Design the white front of a robot's column and head. Datum: floor under the axle's middle, y rearward.

It starts at z 289 on the deck, 428 wide there and 310 above z 620. A rear liner meets it at y -229 up to z 1,135, then via (-155, 1,235) to (-72, 1,240), with screws arriving at y -238: (±140, 430), (±118, 645), (±118, 936), (±118, 1,045); and y -215: (±110, 1,175). Head and liner end behind in a shallow peak: y -72 across the middle 90, y -101 at the sides.

Front, y -255, z 779.5: portrait screen, glass 215 x 377 x 2, module 205.3 x 350.7 x 3.5, board 56 x 86 x 6.5 behind, 25 lower.

Head: a touch screen's case leans back 35.5 degrees, centre (y -240, z 1,178), screws (±82, ±45), plugs behind it. A camera looks down through the chin at y -282. On the roof, z 1,265: 16 mm stop button at y -97; camera housing at y -163, screws x ±34.

Indoors, wiped. 2,000 a year.

Column and head are one moulding, so no joint shows from the front. ABS, 3 mm thick, is drawn forward: the roof has 1 degree of draft, the sides 0.6, and the slanted face and chin release by themselves.

The screen's glass lies flush in a 2.8 mm rebate, deep enough for 0.8 mm foam tape behind it. A 3.8 mm ledge carries that tape round a pocket 9 mm deep. Glass, module and board together are 12 mm, so the pocket's floor has a 62 x 92 mm window for the board.

The large gate sits in that pocket too, and its stub is drilled out to 16 mm, hidden by the screen. Ten bosses inside take the liner's screws.

The head has a 96 mm wide window for the plugs behind the touch screen and an 80 x 8 mm slot in the chin for the camera. Roof and case holes are drilled after moulding.

The chin's outer edge has a 2.5 mm radius. Sharp, it would be an 83.5 degree corner across the robot's front, 1,088 mm over the floor, where it could hurt whoever the robot runs into. The edge inside stays sharp, which leaves 3.25 mm of wall at the corner, and 2.9 mm where it runs back at the sides.

The model, in CadQuery:

```python
"""Column shell."""

import math
import cadquery as cq

SIDES = (1, -1)
CORNERS = ((1, -1), (-1, -1), (-1, 1), (1, 1))
X, Y, Z = cq.Vector(1, 0, 0), cq.Vector(0, 1, 0), cq.Vector(0, 0, 1)


def sin(a):
    return math.sin(math.radians(a))


def cos(a):
    return math.cos(math.radians(a))


def tan(a):
    return math.tan(math.radians(a))


def four(x, y):
    return [(i * x, j * y) for i, j in CORNERS]


def two(x, y):
    return [(i * x, y) for i in SIDES]


WALL = 3
DRAFT = 1
SEAM = 0.2  # between covers that don't seat on each other
CLEAR = {2.9: 3.4, 3: 3.4, 3.5: 4, 4: 4.5, 5: 5.5, 6: 6.6}  # clearance holes
BOSS = {2.9: (5.8, 2.3), 3.5: (7, 2.8)}  # outside and pilot for tapping screws
BASE = (490, 510, 75)  # width, length, corner radius
FRONT = -BASE[1] / 2
DECK = (464, 510, 75)
RIM_Z = 268
RIM_BAND = 289
COLUMN_HALF, COLUMN_FLAT, COLUMN_BEVEL = 155, 138, 12  # half width, half width of the flat front, depth of the bevel
COLUMN_SEAM = -229
SIDE_DRAFT = 0.6
FLARE_Z, FLARE_R = 620, 750  # below this height the column widens on this arc
BEVEL_ROWS = [(280, 214, -243, 42), (330, 198, -243, 45), (370, 186, -249, 50), (410, 173, -253, 50), (450, 160, -255, 43), (500, 148, -255, 37), (560, 140.5, -255, 35)]  # z, x and y of the bevel's front edge, its angle
CHIN, HEAD_LEAN, CHIN_SLOPE, HEAD_TOP = (-305, 1088), 35.5, 29, 1265
CHIN_R = 2.5  # on the chin's outer edge, which may run into people; the edge inside stays sharp and keeps the wall near 3 mm
HEAD_SEAM = [(COLUMN_SEAM, 1135), (-155, 1235.5), (-40, 1241.5)]
HEAD_REAR = [(175, -106), (45, -72)]  # x and y of the overhang's peaked end
COLUMN_SCREWS = two(140, 430) + two(118, 645) + two(118, 936) + two(118, 1045)  # x, z
HEAD_SCREWS, HEAD_SEAT = two(110, 1175), -215
SHELL_SEAT = 238  # |y| at which the liner's sunk screw holes meet the column's bosses
PANEL, PANEL_Z, PANEL_GLASS = (215, 377), 779.5, 2  # 15.6 inch portrait screen
PANEL_DRIVER = (56, 86, 6.5)
PANEL_DRIVER_AT = -25
PANEL_DEEP, PANEL_LEDGE = 9, 3.8
GATE_HOLE, PANEL_GATE = 16, 40  # the shell is gated behind the screen, and the stub is drilled out
PANEL_R = 3
PANEL_TAPE_T = 0.8
CHIN_SLOT = (80, 8)
CHIN_SLOT_AT = -26
CASE_AT = 111
CASE_SCREWS = four(82, 45)
PLUG_WINDOW, PLUG_WINDOW_AT = (96, 36), -14  # in case and shell: the Android board is plugged from inside the head
HOUSING_AT = 14
HOUSING_SCREW_X = 34
HOUSING_LEAD_HOLE = 8
STOP_AT, STOP_HOLE = 82, 16.2  # IEC 60947-5-1, 16 mm mounting
BROW = CHIN[0] + (HEAD_TOP - CHIN[1]) * tan(HEAD_LEAN)
FACE = cq.Plane(cq.Vector(0, *CHIN), X, cq.Vector(0, -cos(HEAD_LEAN), sin(HEAD_LEAN)))
SCREEN = cq.Plane(FACE.toWorldCoords((0, CASE_AT)), X, FACE.zDir)
JAW = cq.Plane(cq.Vector(0, *CHIN), X, cq.Vector(0, -sin(CHIN_SLOPE), -cos(CHIN_SLOPE)))
ROOF = cq.Plane(cq.Vector(0, BROW, HEAD_TOP), X, cq.Vector(0, -sin(DRAFT), cos(DRAFT)))


def inward(points, t):
    """A counter-clockwise polygon with each side moved in by t."""
    moved = []
    for a, b, c in zip(points[-1:] + points, points, points[1:] + points[:1]):
        m, n = (Z.cross(cq.Vector(*q) - cq.Vector(*p)).normalized() for p, q in ((a, b), (b, c)))
        v = cq.Vector(*b) + (m + n) * (t / (1 + m.dot(n)))
        moved.append((v.x, v.y))
    return moved


def mirrored(points):
    """A whole outline from its right half."""
    return list(points) + [(-x, y) for x, y in reversed(points) if x]


def polygon(points, rounds=()):
    """rounds: (number of the corner, radius)."""
    outline = cq.Wire.makePolygon([cq.Vector(*p) for p in points], close=True)
    for k, r in rounds:
        corner = min(outline.Vertices(), key=lambda v: (v.Center() - cq.Vector(*points[k])).Length)
        outline = outline.fillet2D(r, [corner])
    return outline


def lofted(*sections, ruled=True):
    """A solid through (plane, height over it, outline) sections."""
    wires = [outline.moved(cq.Location(plane) * cq.Location(cq.Vector(0, 0, h))) for plane, h, outline in sections]
    return cq.Workplane(obj=cq.Solid.makeLoft(wires, ruled))


def rounded(width, length, r):
    outline = cq.Workplane("XY").rect(width, length).val()
    return outline.fillet2D(r, outline.Vertices())


def slab(plan, *rows, on=cq.Plane.named("XY")):
    """A solid through rounded rectangles; a row is a height and how far it lies inside the plan."""
    return lofted(*[(on, z, rounded(plan[0] - 2 * t, plan[1] - 2 * t, plan[2] - t)) for z, t in rows])


def pin(at, way, d, length, draft=0):
    """A round pin from a point, widening by its draft."""
    if draft:
        return cq.Solid.makeCone(d / 2, d / 2 + length * tan(draft), length, at, way)
    return cq.Solid.makeCylinder(d / 2, length, at, way)


def bosses(tips, way, length, screw):
    return [pin(cq.Vector(*at), way, BOSS[screw][0], length, DRAFT / 1.5) for at in tips]


def pilots(tips, way, depth, screw):
    return [pin(cq.Vector(*at) - way, way, BOSS[screw][1] + 0.12, depth + 1, -DRAFT / 1.8) for at in tips]


def flared(half, t, top):
    """Outline from the front, t inside that half width: it flares toward the deck and ends at the height top."""
    centre, r, foot = half + FLARE_R, FLARE_R + t, RIM_Z
    low = centre - math.sqrt(r ** 2 - (FLARE_Z - foot) ** 2)
    a = math.asin((FLARE_Z - foot) / r) / 2
    mid = (centre - r * math.cos(a), FLARE_Z - r * math.sin(a))
    return (
        cq.Workplane("XY")
        .moveTo(low, foot)
        .threePointArc(mid, (half - t, FLARE_Z))
        .lineTo(half - t, top)
        .lineTo(t - half, top)
        .lineTo(t - half, FLARE_Z)
        .threePointArc((-mid[0], mid[1]), (-low, foot))
        .close()
        .val()
    )


def column_body(t=0):
    """The white outside of column and head, t under its face; it runs on behind the seam."""
    xy, yz, xz = (cq.Plane.named(name) for name in ("XY", "YZ", "XZ"))
    angle = math.degrees(math.atan2(COLUMN_BEVEL, COLUMN_HALF - COLUMN_FLAT))

    def bevel(z, x, y, a):
        return xy, z, polygon(mirrored([(x + (to - y) / tan(a) - t / sin(a), to) for to in (FRONT - 5, COLUMN_SEAM + 9)]))

    waist = [bevel(z, COLUMN_FLAT, FRONT, angle) for z in (FLARE_Z, CHIN[1] + 32)]
    side = [(-215, CHIN[1] - 90 * tan(CHIN_SLOPE)), (0, CHIN[1] - 90 * tan(CHIN_SLOPE)), (0, HEAD_TOP - BROW * tan(DRAFT)), (BROW, HEAD_TOP), CHIN]
    flat, run = COLUMN_FLAT - t * tan(angle / 2), 2 * (COLUMN_HALF - COLUMN_FLAT)
    head = [(yz, x, polygon(inward(side, t + more), [] if t else [(4, CHIN_R)])) for x, more in ((-flat - run, 2 * COLUMN_BEVEL), (-flat, 0), (flat, 0), (flat + run, 2 * COLUMN_BEVEL))]
    widths = [(y, t - (y - COLUMN_SEAM) * tan(SIDE_DRAFT)) for y in (-330, -30)]
    return (
        lofted(*[bevel(*row) for row in BEVEL_ROWS], waist[0], ruled=False)
        .union(lofted(*waist))
        .intersect(slab(DECK, (RIM_Z, t), (HEAD_TOP, t)))
        .union(lofted(*head))
        .intersect(lofted(*[(xz, -y, flared(COLUMN_HALF, less, 1300)) for y, less in widths]))
    )


def before_seam():
    """All that lies on the white side of the column's seam."""
    head_plan = (
        cq.Workplane("XY", origin=(0, 0, 200))
        .polyline(mirrored([(300, -400), (300, HEAD_REAR[0][1]), *HEAD_REAR]))
        .close()
        .extrude(1200)
    )
    return (
        cq.Workplane("YZ")
        .polyline([(-400, RIM_BAND + SEAM), (COLUMN_SEAM, RIM_BAND + SEAM), *HEAD_SEAM, (HEAD_SEAM[-1][0], 1350), (-400, 1350)])
        .close()
        .extrude(300, both=True)
        .intersect(head_plan)
    )


COLUMN_SEATS = [(x, -SHELL_SEAT, z) for x, z in COLUMN_SCREWS]
HEAD_SEATS = [(x, HEAD_SEAT, z) for x, z in HEAD_SCREWS]
ROOF_HOLES = [((0, STOP_AT), STOP_HOLE), ((0, HOUSING_AT + 2), HOUSING_LEAD_HOLE)] + [(p, CLEAR[2.9]) for p in two(HOUSING_SCREW_X, HOUSING_AT + 1.5)]
PANEL_PLANE = cq.Plane(cq.Vector(0, FRONT, PANEL_Z), X, -Y)
SHELL_HOLES = [(ROOF, ROOF_HOLES), (SCREEN, [(p, CLEAR[3.5]) for p in CASE_SCREWS])]
SHELL_GATE = PANEL_PLANE.toWorldCoords((0, PANEL_GATE, -PANEL_DEEP))


def shell_windows():
    """For the Android board's plugs and the portrait screen's video board."""
    plugs = (
        cq.Workplane(cq.Plane(SCREEN.toWorldCoords((0, PLUG_WINDOW_AT)), X, -Y))
        .rect(PLUG_WINDOW[0], PLUG_WINDOW[1] * cos(HEAD_LEAN))
        .extrude(20, both=True)
        .edges("|Y")
        .fillet(4)
    )
    video = (
        cq.Workplane(cq.Plane(PANEL_PLANE.toWorldCoords((0, PANEL_DRIVER_AT)), X, -Y))
        .rect(PANEL_DRIVER[0] + 6, PANEL_DRIVER[1] + 6)
        .extrude(-PANEL_DEEP - WALL - 1)
        .edges("|Y")
        .fillet(4)
    )
    return [plugs, video]


def chin_slot():
    return (
        cq.Workplane(cq.Plane(JAW.toWorldCoords((0, CHIN_SLOT_AT)), X, -Y))
        .workplane(offset=-16)
        .slot2D(*CHIN_SLOT)
        .extrude(28)
    )


def panel_pocket(t=0):
    """Rebate for the portrait screen's glass and pocket for its module, grown by t."""
    plan = (PANEL[0] + 0.6, PANEL[1] + 0.6, PANEL_LEDGE + 2)
    glass = slab((*plan[:2], PANEL_R), (-PANEL_GLASS - PANEL_TAPE_T - t, -t), (1, -t - 0.1), on=PANEL_PLANE)
    module = slab(plan, (-PANEL_DEEP - t, PANEL_LEDGE + 0.3 - t), (0, PANEL_LEDGE - t), on=PANEL_PLANE)
    return glass.union(module)


room = column_body(WALL)
for tool in bosses(COLUMN_SEATS, -Y, 20, 3.5) + bosses(HEAD_SEATS, -Y, 35, 3.5) + [panel_pocket(WALL)]:
    room = room.cut(tool)

shell = column_body().cut(room).intersect(before_seam())
tools = [panel_pocket(), chin_slot()] + shell_windows() + pilots(COLUMN_SEATS, -Y, 14, 3.5) + pilots(HEAD_SEATS, -Y, 18, 3.5)
for plane, holes in SHELL_HOLES:
    tools += [pin(plane.toWorldCoords((*p, 1)), -plane.zDir, d, WALL + 2) for p, d in holes]
tools.append(pin(SHELL_GATE - Y, Y, GATE_HOLE, WALL + 2))
for tool in tools:
    shell = shell.cut(tool)

result = shell
```
